- Holds the crown of a wheel-arch liner out from a vehicle's steel frame rail.
- Datum: the rail's upright outer face, and the liner's upper surface at its crown.
- The liner is 2 mm sheet, weighs about 0.3 kg and starts 2 mm out from the rail. Two M5 screws come up through it, 20 and 52 mm out from the rail.
- The rail's face reaches from 23 mm below the liner's upper surface to 17 mm above it.
- A deck closes the space 17 mm above the liner, so no tool or hand gets in there.
- Spray, stones and vibration.
- 400 a year.

Nothing can be held from above, so the threads must be in the tab itself. Thin sheet would need separate nuts. An 8 mm flat bar gives ten turns of M5 and still leaves 9 mm under the deck for the screw ends.

The bar is 30 mm wide and sawn to 64 mm, which leaves 12 mm beyond the outer screw. It is drilled and tapped at 20 and 52 mm on its centreline. One square end is welded to the rail, and the 30 mm width gives that weld its length. The weld runs along the top edge and down both sides, but not underneath: a 3 mm fillet there would foul the liner's edge, 2 mm from the rail. The liner's weight is about 3 N, so stiffness against rattling matters more than strength.

Mild steel S235 welds to the rail and is coated with it, with both threads plugged to keep the paint out. The part needs no bend and no tool beyond a saw stop and a drill jig.

The part in build123d (millimetres):

```python
"""Liner tab."""

import math
from build123d import *

TUBE = 40
RAIL_X = 250
CUT = Mode.SUBTRACT
FAR = 1000


def line_of(corners, inset=0, closed=True):
    """Lines and arcs through corners (u, v, radius), moved to their left by inset."""
    spots, count, turns = [Vector(c[0], c[1]) for c in corners], len(corners), []
    for k, spot in enumerate(spots):
        come, go = (spot - spots[k - 1]).normalized(), (spots[(k + 1) % count] - spot).normalized()
        if not closed and k in (0, count - 1):
            come = go = go if k == 0 else come
        angle = math.atan2(come.cross(go).Z, come.dot(go))
        left = Vector(0, 0, 1).cross(come + go).normalized()
        spot += left * (inset / math.cos(angle / 2))
        radius = corners[k][2] - inset * math.copysign(1, angle) if corners[k][2:] and corners[k][2] else 0
        leg, bulge = radius * abs(math.tan(angle / 2)), math.copysign(radius / math.cos(angle / 2) - radius, angle)
        turns.append((spot - come * leg, spot + left * bulge, spot + go * leg) if radius > 0 else (spot,))
    edges = []
    for k, turn in enumerate(turns):
        if len(turn) == 3:
            edges.append(Edge.make_three_point_arc(*turn))
        if (closed or k < count - 1) and (turns[(k + 1) % count][0] - turn[-1]).length > 1e-6:
            edges.append(Edge.make_line(turn[-1], turns[(k + 1) % count][0]))
    return Wire(edges)


def outline(corners, inset=0):
    """The sketch inside corners that run anticlockwise."""
    return Face(line_of(corners, inset))


def oblong(u0, u1, v0, v1, radius=0):
    return [(u0, v0, radius), (u1, v0, radius), (u1, v1, radius), (u0, v1, radius)]


def pad(corners, plane, start, end, mode=Mode.ADD, inset=0):
    """Extrudes an outline from start to end along the plane's normal."""
    extrude(plane.offset(start) * outline(corners, inset), end - start, dir=plane.z_dir, mode=mode)


def block(xs, ys, zs, mode=Mode.ADD, radius=0):
    pad(oblong(*sorted(xs), *sorted(ys), radius), Plane.XY, *sorted(zs), mode)


def about(size, middle=0):
    return middle - size / 2, middle + size / 2


def rounds(d, plane, start, end, spots=((0, 0),), mode=Mode.ADD):
    """Round bosses at spots of the plane, from start to end along its normal."""
    circles = [plane.offset(start) * (Pos(*spot) * Face(Wire.make_circle(d / 2))) for spot in spots]
    extrude(circles, end - start, dir=plane.z_dir, mode=mode)


def holes(d, plane, spots=((0, 0),), start=-FAR, end=FAR):
    rounds(d, plane, start, end, spots, CUT)


def grid(us, vs):
    return [(u, v) for u in us for v in vs]


TAPPED_BAR, LINER_SCREW_XS = (30, 8), (290, 322)
LINER_TAB = 64, [x - RAIL_X - TUBE / 2 for x in LINER_SCREW_XS]  # length, and where it is tapped


def tapped_bar(length, screws):
    with BuildPart() as bar:
        block((0, length), about(TAPPED_BAR[0]), (0, TAPPED_BAR[1]))
        holes(5, Plane.XY, grid(screws, (0,)))  # M5
    return bar.part


result = tapped_bar(*LINER_TAB)
```
